- Stops a pivot pin from creeping out of its hanger plate. The pin carries a ladder that swings slowly.
- Datum: the pin's axis, on the hanger's flat face.
- The pin is 39.8 mm across. Its groove is 30 mm across at the root and runs from 0.5 mm below the face to 8.5 mm above it.
- The hanger is 12 mm thick and has two M10 threads, 35 mm above the axis and 28 mm to either side.
- Side thrust goes through the hangers; allow 1 kN along the pin.
- Splashed with pond water, and opened with hand tools.
- Two per machine, 24 a year.

A flat plate whose edge drops into the groove locks the pin and lifts away after two bolts. I use 8 mm S235, laser-cut and painted. In the 9 mm groove that leaves 0.5 mm on each side, so paint and plate tolerance don't jam it.

The plate is 39.4 mm high and centred on the bolts. Its lower edge lies 15.3 mm from the pin's axis, which is 0.3 mm clear of the groove's root and 4.6 mm behind the pin's full diameter. That is ample for 1 kN.

Holes of 11 mm on a 56 mm pitch suit the M10 threads. At 90 mm long, the plate keeps 11.5 mm of metal outside each hole. It is symmetrical, so it can't be fitted the wrong way round.

The part in CadQuery (millimetres):

```python
"""Keeper. Its origin is midway between the bolts, on the hanger's face and 35 above the pin's axis; y points up."""

import cadquery as cq

PIN_GROOVE_D = 30
KEEPER_T = 8
KEEPER_BOLTS = 56
KEEPER_Z = 35
METRIC = {4: (0.7, 7, 2.8, 3.2, 7, 4.5), 5: (0.8, 8, 3.5, 4.7, 8.5, 5.5), 6: (1, 10, 4, 5.2, 10, 6.6), 8: (1.25, 13, 5.3, 6.8, 13, 9),
          10: (1.5, 16, 6.4, 8.4, 16, 11), 12: (1.75, 18, 7.5, 10.8, 18, 13.5), 14: (2, 21, 8.8, 12.8, 21, 15.5), 16: (2, 24, 10, 14.8, 24, 17.5), 24: (3, 36, 15, 21.5, 36, 26)}
SIDES = (-1, 1)


def clear(d):
    """Radius of the clearance hole for a metric screw."""
    return METRIC[d][5] / 2


result = (
    cq.Workplane("XY")
    .rect(90, 2 * KEEPER_Z - PIN_GROOVE_D - 0.6)
    .extrude(KEEPER_T)
    .edges("|Z")
    .fillet(4)
    .faces(">Z")
    .workplane(origin=(0, 0, KEEPER_T))
    .pushPoints([(s * KEEPER_BOLTS / 2, 0) for s in SIDES])
    .hole(2 * clear(10))
)
```
